Pupils press a battery cell, 18.6 mm in diameter and 46 g, into a robot from above and pull it out to charge it. Two of these clips hold each cell down, also when the robot is turned over. They stand on a 1.6 mm circuit board with 3 mm holes, 17 mm apart along the cell and centred under it. The cell's axis must lie 9.7 mm above the board, to meet its end contacts. An end spring pushes the cell lengthwise with 7 N, and the clip must let it slide. The next cell, with clips of its own, lies 21 mm away, axis to axis. Make 8,000 a year.

A clip that opens at every charge needs a springy metal that takes solder, so it is phosphor bronze strip, 0.4 mm thick. At 8,000 a year a stamping tool pays. The cell rests on the foot, which puts its axis at 0.4 + 9.3 = 9.7 mm.

The arms are 10 mm wide and rise straight past the cell's widest point, then lean in by 25 degrees. They follow the cell with a light grip at most, so the end spring can slide it. The throat is about 16.4 mm wide, so each arm gives way by 1.1 mm. Over 14.4 mm of arm the stress is 3 × 110,000 × 0.4 × 1.1 / (2 × 14.4²) = 350 MPa, which suits hard strip.

Lips flared by 35 degrees guide the cell in. Neighbouring lips are 1.4 mm apart, so cells go in one at a time. Two tabs, 2 mm wide, reach through the board for soldering.

CAD program (CadQuery, mm):

```python
"""Cell clip."""

import math
import cadquery as cq

CELL_D = 18.6
CLIP_T, CLIP_W, CLIP_BEND, CLIP_LEAN, CLIP_FLARE, CLIP_LAP, CLIP_LIP = 0.4, 10, 1.2, 25, 35, 1, 2.5
CLIP_TAB_X = 8.5
CLIP_TAB_W = 2
CLIP_TAB_H = 3
CELL_Z = CLIP_T + CELL_D / 2  # above the cell board


def clip_corners():
    """One arm of the cell clip, along the middle of the strip: foot, knee, throat and lip, as (y, z)."""
    r, lean, flare = CELL_D / 2 + CLIP_T / 2, math.radians(CLIP_LEAN), math.radians(CLIP_FLARE)
    short = r * math.tan(lean / 2)
    knee = (r, CELL_Z + short)
    throat = (r - (short + CLIP_LAP) * math.sin(lean), knee[1] + (short + CLIP_LAP) * math.cos(lean))
    return [(r, CLIP_T / 2), knee, throat, (throat[0] + CLIP_LIP * math.sin(flare), throat[1] + CLIP_LIP * math.cos(flare))]


def strip(points, across, width):
    """A bent strip of the clip's sheet, with the points along its middle."""
    points = [cq.Vector(*p) for p in points]
    line = cq.Wire.makePolygon(points).fillet(radius)
    start = cq.Plane(origin=points[0], xDir=across, normal=points[1] - points[0])
    return cq.Workplane(start).rect(width, CLIP_T).sweep(line)


arm, radius = clip_corners(), CLIP_BEND + CLIP_T / 2
arms = [(0, -y, z) for y, z in reversed(arm)] + [(0, y, z) for y, z in arm]
tabs = [
    (-CLIP_TAB_X, 0, -CLIP_TAB_H),
    (-CLIP_TAB_X, 0, CLIP_T / 2),
    (CLIP_TAB_X, 0, CLIP_T / 2),
    (CLIP_TAB_X, 0, -CLIP_TAB_H),
]
clip = strip(arms, (1, 0, 0), CLIP_W).union(strip(tabs, (0, 1, 0), CLIP_TAB_W))

result = clip
```
